School robot cars need a wheel centre that pupils push on and pull off by hand; 20,000 a year. Measure along the axle from the drive shaft's outer end.
- The shaft is acetal, 5.4 mm round, with two flats 3.7 mm apart over its last 7.9 mm.
- The drive's bearing ring ends 8.2 mm inboard. Screw heads reach to 3.6 mm inboard, up to 25 mm from the axis.
- The tyre is a soft moulding of 67 mm outside diameter, with its middle 10.1 mm outboard. Its relaxed bore is 50.5 mm and it measures 22.4 mm over the beads. Its outer lips leave room for flanges up to 54.2 mm across.
- Each wheel carries 2.1 N, with 1.5 N sideways at the tread in a skidding turn, and 0.0625 N m at stall.
- Indoor use, with frequent refitting.

ABS is stiff enough for these small loads and moulds the whole hub in one shot. The tyre's seat is 51.6 mm across, so the tyre stretches 2% and grips by itself between two flanges of 54 mm.

The rim is 25 mm wide and its inner face stays 1.2 mm clear of the screw heads. Only the slim boss reaches further in, to 7.4 mm, short of the bearing ring.

The socket is 0.1 mm larger than the shaft, so the flats carry the torque without a tight fit all round. Grip comes from four small ribs, which pinch the flats by 0.15 mm in all, and two narrow lands on the round, pressed by 0.08 mm. They crush a little, and that evens out moulding scatter. I expect about 50 N on and off, to be tested.

Five spokes, hollow behind with a rib down the middle, keep the outer walls thin. The middle is thicker: the boss's wall is 3 to 3.5 mm beyond the shaft's end, and the ring that the spokes spring from is about 3 mm. Sinks must be expected there on the outer face. They spoil the looks, not the strength; gate the mould at the centre, so that the boss is packed longest. The ring gains little from it and keeps its sinks, because the floor between boss and ring is only 1.2 mm thick and freezes first.

The part in build123d (millimetres):

```python
"""Wheel hub. z runs outboard along the axle from the rim's inner face; the drive shaft's outer end lies at z = 2.4."""

import math
from build123d import *

GEARBOX_X = 38.5  # from the car's middle, like WHEEL_X, to the drive's middle plane, where SHAFT_END starts
SHAFT_D = 5.4
SHAFT_FLATS = 3.7
SHAFT_END = 18.4
WHEEL_X, WHEEL_W = 54.5, 25
RIM_R, FLANGE_R, FLANGE_T, RIM_BORE = 25.8, 27, 1.3, 24.7
SPOKES, SPOKE_BACK, SPOKE_FACE, SPOKE_SKIN = 5, 17, 23, 1.6
OPENING_APEX, OPENING_ANGLE, OPENING_FILLET, OPENING_R, LEDGE_R, LEDGE_T = 10, 47, 4.5, 23.4, 21.5, 1.3
BOWL_R, BOWL_FLOOR, BOSS_R, BOSS_END, RIB_T, RIB_Z = 9.3, 18.2, 4.6, -5, 1.1, 13
SOCKET_PLAY, WHEEL_DRAFT = 0.1, 1.5
CRUSH_PRESS, CRUSH_D, CRUSH_PITCH, CRUSH_FROM, LAND_PRESS, LAND_ANGLE = 0.15, 0.8, 2, 1, 0.08, 12
UP = (Align.CENTER, Align.CENTER, Align.MIN)


def tan(degrees):
    return math.tan(math.radians(degrees))


def flatted(diameter, flats):
    """A circle with two flats, which face +y and -y."""
    with BuildSketch() as section:
        Circle(diameter / 2)
        Rectangle(diameter + 1, flats, mode=Mode.INTERSECT)
    return section.sketch


def wheel_opening(radius):
    """One of the five openings between the spokes, centred on +x."""
    reach = 2 * FLANGE_R
    with BuildSketch() as opening:
        Polygon((OPENING_APEX, 0), (reach, -(reach - OPENING_APEX) * tan(OPENING_ANGLE)), (reach, (reach - OPENING_APEX) * tan(OPENING_ANGLE)), align=None)
        fillet(opening.vertices().sort_by(Axis.X)[0], OPENING_FILLET)
        Circle(radius, mode=Mode.INTERSECT)
    return opening.sketch


socket_floor = GEARBOX_X + SHAFT_END - WHEEL_X
bowl_back = BOWL_FLOOR - SPOKE_SKIN
with BuildPart() as hub:
    with BuildSketch(Plane.XZ) as section:
        Polygon(
            (0, bowl_back), (1.5, bowl_back), (1.7, socket_floor), (1.7, BOSS_END),  # cored boss
            (BOSS_R, BOSS_END), (BOSS_R + 0.4, SPOKE_BACK), (RIM_BORE - 0.3, SPOKE_BACK), (RIM_BORE, 0),
            (FLANGE_R, 0), (FLANGE_R, FLANGE_T - 0.1), (RIM_R, FLANGE_T),  # tyre seat between two flanges
            (RIM_R, WHEEL_W - FLANGE_T), (FLANGE_R, WHEEL_W - FLANGE_T + 0.1), (FLANGE_R, WHEEL_W),
            (RIM_BORE + 0.7, WHEEL_W), (RIM_BORE + 0.4, WHEEL_W - 1), (OPENING_R + 0.6, WHEEL_W - 1.2), (OPENING_R + 0.4, SPOKE_FACE - 0.8),  # stepped lip
            (BOWL_R, SPOKE_FACE), (BOWL_R - 1, BOWL_FLOOR), (BOSS_R + 1, BOWL_FLOOR), (BOSS_R + 0.7, BOWL_FLOOR + 0.5), (0, BOWL_FLOOR + 0.5),
            align=None)
        fillet(section.vertices().filter_by(lambda v: abs(v.X - BOWL_R + 1) < 0.01), 2)
        fillet(section.vertices().filter_by(lambda v: abs(v.X - BOWL_R) < 0.01), 0.6)
    revolve(axis=Axis.Z)
    for radius, floor in ((LEDGE_R, SPOKE_BACK), (OPENING_R, SPOKE_BACK + LEDGE_T)):
        with BuildSketch(Plane.XY.offset(floor)), PolarLocations(0, SPOKES, 180 / SPOKES):
            add(wheel_opening(radius), rotation=0)
        extrude(amount=SPOKE_FACE + 0.2 - floor, taper=-WHEEL_DRAFT if radius == OPENING_R else 0, mode=Mode.SUBTRACT)
    with BuildSketch(Plane.XY.offset(SPOKE_BACK)), PolarLocations(0, SPOKES):  # the spokes are hollow behind, on both sides of a rib
        Polygon((BOWL_R + 1.5, -3.7), (OPENING_R - 0.2, -1.85), (OPENING_R - 0.2, 1.85), (BOWL_R + 1.5, 3.7), align=None)
        Rectangle(RIM_BORE, RIB_T + 0.1, align=(Align.MIN, Align.CENTER), mode=Mode.SUBTRACT)
    extrude(amount=SPOKE_FACE - SPOKE_SKIN - 0.6 - SPOKE_BACK, taper=WHEEL_DRAFT, mode=Mode.SUBTRACT)
    with BuildSketch(Plane.XY.offset(RIB_Z)), PolarLocations((BOSS_R + RIM_BORE) / 2, SPOKES):
        Rectangle(RIM_BORE - BOSS_R + 0.6, RIB_T - 0.1)
    extrude(amount=SPOKE_BACK - RIB_Z, taper=-1)
    with BuildSketch(Plane.XY.offset(BOSS_END)):  # socket for the TT wheel shaft, pushed on by hand
        add(flatted(SHAFT_D + SOCKET_PLAY, SHAFT_FLATS + SOCKET_PLAY))
    extrude(amount=socket_floor - BOSS_END, mode=Mode.SUBTRACT)
    chamfer(hub.faces().sort_by(Axis.Z)[0].inner_wires()[0].edges(), 0.4)
    ribs_from, land = BOSS_END + CRUSH_FROM, (SHAFT_D - LAND_PRESS) / 2
    with Locations((0, 0, ribs_from)), GridLocations(CRUSH_PITCH, SHAFT_FLATS - CRUSH_PRESS + CRUSH_D, 2, 2):
        Cone(CRUSH_D / 2 - CRUSH_PRESS, CRUSH_D / 2, CRUSH_FROM, align=UP)  # lead-in
        with Locations((0, 0, CRUSH_FROM)):
            Cylinder(CRUSH_D / 2, socket_floor - ribs_from - CRUSH_FROM, align=UP)
    for turn in (0, 180):
        with BuildSketch(Plane.XZ.rotated((0, 0, turn - LAND_ANGLE / 2))):
            Polygon((land + CRUSH_PRESS, ribs_from), (land + CRUSH_PRESS, socket_floor), (land, socket_floor), (land, ribs_from + CRUSH_FROM), align=None)
        revolve(axis=Axis.Z, revolution_arc=LAND_ANGLE)

result = hub.part
```
